Sixty times a year, a small reducer has to be stood on a moving carriage so that its pinion lifts a rack. Take the pinion's axis at the reducer's front face as datum. The carriage's top is 22 mm below it, with two M4 screws coming up from beneath, 22 mm to each side and 4 mm in front of the face. The reducer is 42 mm across, with a 26 mm pilot 2 mm high and four M4 threads on a 34 mm circle. Tooth force is 360 N, 800 N at peak, acting up or down 15 mm to one side of the axis and 22 mm in front of the face. The teeth have a 20 degree pressure angle, so they also push the pinion sideways off the rack, with 290 N at peak. Reducer and motor weigh 1.2 kg together, centred 87 mm behind the face. A rack bush leaves 8.5 mm of room in front of the face. A sheet guard is screwed on by two M4 screws 34 mm left of the axis and 4 mm in front of the face, at heights -2 and 12 mm.

The bush leaves 8.5 mm, so I make the bracket a flat upright plate 8 mm thick. An angle with a foot would have to reach forward into the bush or back under the reducer, where only 1 mm is free. Screws therefore come up into the plate's lower edge, in threads 11 mm deep.

Those two screws decide whether it works. Pushed upward, the pinion tips the plate about its rear edge, which lies 22 mm behind the teeth and 4 mm behind the screws: 800 x 22 / 4 = 4,400 N, or 2,200 N each. The drive's torque adds 800 x 15 / 44 = 270 N to one of them, and the teeth's sideways push, 22 mm above the carriage, adds 290 x 22 / 44 = 145 N to the same one. The weight behind the face adds 12 x 87 / 4 / 2 = 130 N to each. That makes about 2,750 N. A stainless M4 yields at about 3,900 N, so the peak leaves a margin of about 1.4, which I will test.

The plate is 68 mm wide and 43 mm high, in aluminium 6061-T6 because it travels with the carriage. Its outline is laser-cut with 1 mm to spare on the lower edge. That edge is then milled square to the face, 22 mm below the axis, because the plate stands on it and a laser's cut can lean by a degree. The pilot hole is bored with 0.04 mm of play, since it sets how the pinion meets the rack. The guard's two threads are in the left edge.

The model, in CadQuery:

```python
"""Lift bracket."""

import math
import cadquery as cq

PITCH = {3: 0.5, 4: 0.7, 5: 0.8, 6: 1, 8: 1.25, 10: 1.5, 12: 1.75, 16: 2}  # ISO 261, coarse
CLEAR = {3: 3.4, 4: 4.5, 5: 5.5, 6: 6.6, 8: 9, 10: 11}  # ISO 273, medium
SLIP = 0.04
LEAD_IN = 0.5  # chamfer at the mouth of a seat
PLANETARY = {100: (42, 62, 20, 26, 2, 34, 4, 10, 28), 750: (90, 140, 40, 60, 3, 70, 6, 20, 40)}
CARRIAGE_Z = 1050
CARRIAGE_T = 10
CARRIAGE_TOP = CARRIAGE_Z + CARRIAGE_T
PINION_Z = 1082
LIFT_BRACKET = (68, 43, 8)
LIFT_BRACKET_SCREWS = 44
PINION_GUARD_RISES = (-2, 12)
POINT = math.tan(math.radians(31))  # rise of a 118 degree drill point


def corners(w, h=None):
    return [(i * w / 2, j * (h or w) / 2) for i in (-1, 1) for j in (-1, 1)]


def bolt_circle(d):
    return corners(d / math.sqrt(2))


def tap_drill(d, pitch):
    return round(d - pitch + 0.001, 1)


def tapped(places, d, depth, pitch=None):
    """Blind threads, drilled two pitches deeper."""
    pitch = pitch or PITCH[d]
    r, deep = tap_drill(d, pitch) / 2, depth + 2 * pitch
    thread = (
        cq.Workplane("XZ")
        .polyline([(0, 0), (d / 2, 0), (d / 2, -depth), (r, -depth), (r, -deep), (0, -deep - r * POINT)])
        .close()
        .revolve(360, (0, 0), (0, 1))
        .val()
    )
    return places.eachpoint(lambda loc: thread.moved(loc), useLocalCoordinates=True)


def make_lift_bracket():
    """Its origin is on the pinion's axis, on the reducer's face; drawn lying flat, with +y up and +z to the front."""
    w, h, t = LIFT_BRACKET
    low, pilot, pcd = CARRIAGE_TOP - PINION_Z, PLANETARY[100][3], PLANETARY[100][5]
    screws = cq.Workplane("XZ", origin=(0, low, t / 2)).pushPoints(
        [(side * LIFT_BRACKET_SCREWS / 2, 0) for side in (-1, 1)]
    )
    guard_screws = cq.Workplane("ZY", origin=(-w / 2, 0, t / 2)).pushPoints(
        [(0, rise) for rise in PINION_GUARD_RISES]
    )
    return (
        cq.Workplane("XY")
        .moveTo(0, low + h / 2)
        .rect(w, h)
        .moveTo(0, 0)
        .circle((pilot + SLIP) / 2)
        .pushPoints(bolt_circle(pcd))
        .circle(CLEAR[4] / 2)
        .extrude(t)
        .edges("|Z and >Y")
        .fillet(6)
        .faces("<Z")
        .edges(cq.selectors.RadiusNthSelector(-1))
        .chamfer(LEAD_IN)
        .cut(tapped(screws, 4, 11))
        .cut(tapped(guard_screws, 4, 8))
    )


result = make_lift_bracket()
```
